- Job: clamp a 5 mm PVC-jacketed cable inside a sensor's cover, so that a 30 N pull, a push or a twist never reaches the soldered cores.
- Datum: the tops of two plastic screw bosses, 4.6 mm across, 14 mm apart, one on each side of the cable.
- The cable's axis lies 0.27 mm above the datum and its top 2.77 mm above. Two notched ribs, 1 mm thick and 2.8 mm apart between centres along the cable, carry it from below. Their notches are 1.83 mm deep from the datum, so they too stand 0.4 mm into the jacket.
- Screws: 2.2 mm tapping, heads 4.2 mm across, driven from above.
- Room: 5 mm above the datum, then circuit parts; 3.7 mm along the cable from the bosses' centre line, then a rubber bush.
- 50,000 a year, indoors, dry.

A saddle over the cable with a foot on each boss does this in one strip of metal. It is pierced, blanked and bent from 1 mm C260 brass, which takes the four 60° bends at an inner radius of one thickness.

The underside of the crown is 2.37 mm above the feet, while the free cable, lying in the notches, reaches 5 - 1.83 = 3.17 mm. Screwed down until the feet meet the bosses, the saddle squeezes the cable by 0.8 mm: it sinks 0.4 mm into the jacket from above, and the ribs sink 0.4 mm into it from below. The bite is thus set by the shape and not by the fitter's torque.

The strip is 5.5 mm wide, so it covers both ribs, 3.8 mm over their outsides, and clears the bush by about 1 mm. The feet have 2.4 mm holes and lie flat under the whole screw head. The crown's top is 3.4 mm above the datum.

With friction of 0.3 on both sides, 30 N needs 30 / (2 × 0.3) = 50 N of squeeze. Whether the jacket keeps that up when warm is to be tested.

The part in build123d (millimetres):

```python
"""Cable anchor. A saddle across the cable, bent to a radius of its thickness. Its feet are screwed hard down on the cradle's bosses."""

from math import cos, radians, sin
from build123d import *

CABLE_D = 5
ANCHOR_SPAN = 14
ANCHOR_T, ANCHOR_W, ANCHOR_HOLE, ANCHOR_CROWN, ANCHOR_FLANK, ANCHOR_BEND = 1, 5.5, 2.4, 1.4, 1, 60
ANCHOR_RISE = 3 * ANCHOR_T * (1 - cos(radians(ANCHOR_BEND))) + ANCHOR_FLANK * sin(radians(ANCHOR_BEND))

with BuildPart() as anchor:
    with BuildSketch(Plane.YZ):
        with BuildLine():
            crown = PolarLine((0, ANCHOR_RISE + ANCHOR_T / 2), ANCHOR_CROWN / 2, 0)
            shoulder = JernArc(crown @ 1, crown % 1, 1.5 * ANCHOR_T, -ANCHOR_BEND)
            flank = PolarLine(shoulder @ 1, ANCHOR_FLANK, -ANCHOR_BEND)
            heel = JernArc(flank @ 1, flank % 1, 1.5 * ANCHOR_T, ANCHOR_BEND)
            PolarLine(heel @ 1, ANCHOR_SPAN / 2, 0)
        trace(line_width=ANCHOR_T)
        mirror(about=Plane.YZ)
    extrude(amount=ANCHOR_W, both=True)
    with BuildSketch():
        RectangleRounded(ANCHOR_W, ANCHOR_SPAN + ANCHOR_W, ANCHOR_T)
        with GridLocations(0, ANCHOR_SPAN, 1, 2):
            Circle(ANCHOR_HOLE / 2, mode=Mode.SUBTRACT)
    extrude(amount=CABLE_D, both=True, mode=Mode.INTERSECT)

result = anchor.part
```
